- One of three fingers on a toy robot's hand. A child sets it by hand, and it must stay there.
- It turns on a fixed bar 3.2 mm across, whose axis is the datum; x points out along the straight finger. Collars 4 mm across leave it 3.6 mm of the bar's length.
- The next fingers turn on the same bar, 6.4 mm to either side, and must pass freely.
- The thumb turns on a parallel bar, 16 mm away on the closing side (+y) and 8 mm further back. The finger should close toward it.
- The outer end also takes a 3.2 mm accessory bar, at least 5 mm deep.
- Load: 15 g hanging from the end of one finger.
- It goes on and comes off without tools, many times.
- 300,000 a year.

The finger has to snap on a bar, grip it and survive being pulled off, so I mould it in acetal, which springs back and wears little.

The clip's seat is 3.11 mm, 0.09 mm under the bar, for friction. Its mouth narrows to 2.6 mm, so the jaws open 0.6 mm to pass the bar. At 3.2 mm wide it has 0.2 mm of room on each side between the collars. The weight, at the mouth of the end's hole, asks for 0.147 N × 18 mm = 2.6 N mm; I estimate 5 N mm of friction, to be tested.

Beyond the collars, from x = 4 mm, the arm thickens to 4.2 mm and cranks toward the thumb. It ends in a 5.8 mm square block, which leaves 0.6 mm to the next finger while both stand midway between their collars. Each can slide 0.2 mm toward the other, which still leaves 0.2 mm; blocks of 6.2 mm would overlap by 0.2 mm there and catch. The block's blind hole is 3.2 mm across and 6.5 mm deep, with 1.3 mm of wall round it. The mould parts in the finger's own plane, and one slide forms that hole.

CAD program (build123d, mm):

```python
"""Finger. Turns about z and curls toward +y."""

from build123d import *

BAR_D = 3.2
DOWN = (Align.CENTER, Align.CENTER, Align.MAX)


def fitted(part, studs=(), seats=(), pins=()):
    """Notes on a piece where its studs or axle ends, its seats and its snap pins lie."""
    part.studs, part.seats, part.pins = list(studs), list(seats), list(pins)
    return part


CLIP_W = 3.2
CLIP_R = 3
CLIP_MOUTH = 2.6
CLIP_TIGHT = 0.09  # the bar is this much larger than a clip's seat
FINGER_L, FINGER_T, FINGER_W = 11, 3.6, 4.2
TIP_SIZE, TIP_L, TIP_AT, TIP_ANGLE = 5.8, 8, (15, 3), 70  # the square block at a finger's end; it clears the next one by 0.2 at worst


def clip_cut():
    """The seat and mouth of a clip on the bar; the bar goes in from -x."""
    with BuildPart() as cut:
        with BuildSketch():
            Circle((BAR_D - CLIP_TIGHT) / 2)
            Polygon((0, CLIP_MOUTH / 2), (-1.4, CLIP_MOUTH / 2), (-CLIP_R - 0.2, CLIP_MOUTH / 2 + 0.8), (-CLIP_R - 0.2, -CLIP_MOUTH / 2 - 0.8),
                    (-1.4, -CLIP_MOUTH / 2), (0, -CLIP_MOUTH / 2), align=None)
        extrude(amount=CLIP_W, both=True)
    return cut.part


def tip_place():
    return Pos(*TIP_AT) * Rot(Z=TIP_ANGLE) * Rot(Y=90)


with BuildPart() as finger:
    Cylinder(CLIP_R, CLIP_W)
    with Locations((FINGER_L / 2, 0)):
        Box(FINGER_L, FINGER_T, CLIP_W)
    with BuildSketch():
        Polygon((CLIP_R + 1, -FINGER_T / 2 - 0.4), (FINGER_L + 1, -FINGER_T / 2 - 0.4), (TIP_AT[0], TIP_AT[1] - FINGER_T), TIP_AT,
                (FINGER_L - 1, FINGER_T / 2), (CLIP_R + 1, FINGER_T / 2), align=None)
    extrude(amount=FINGER_W / 2, both=True)
    with Locations(tip_place()):
        Box(TIP_SIZE, TIP_SIZE, TIP_L)
        with Locations((0, 0, TIP_L / 2)):
            Cylinder(BAR_D / 2, TIP_L - 1.5, align=DOWN, mode=Mode.SUBTRACT)
    add(clip_cut(), mode=Mode.SUBTRACT)

result = fitted(finger.part)
```
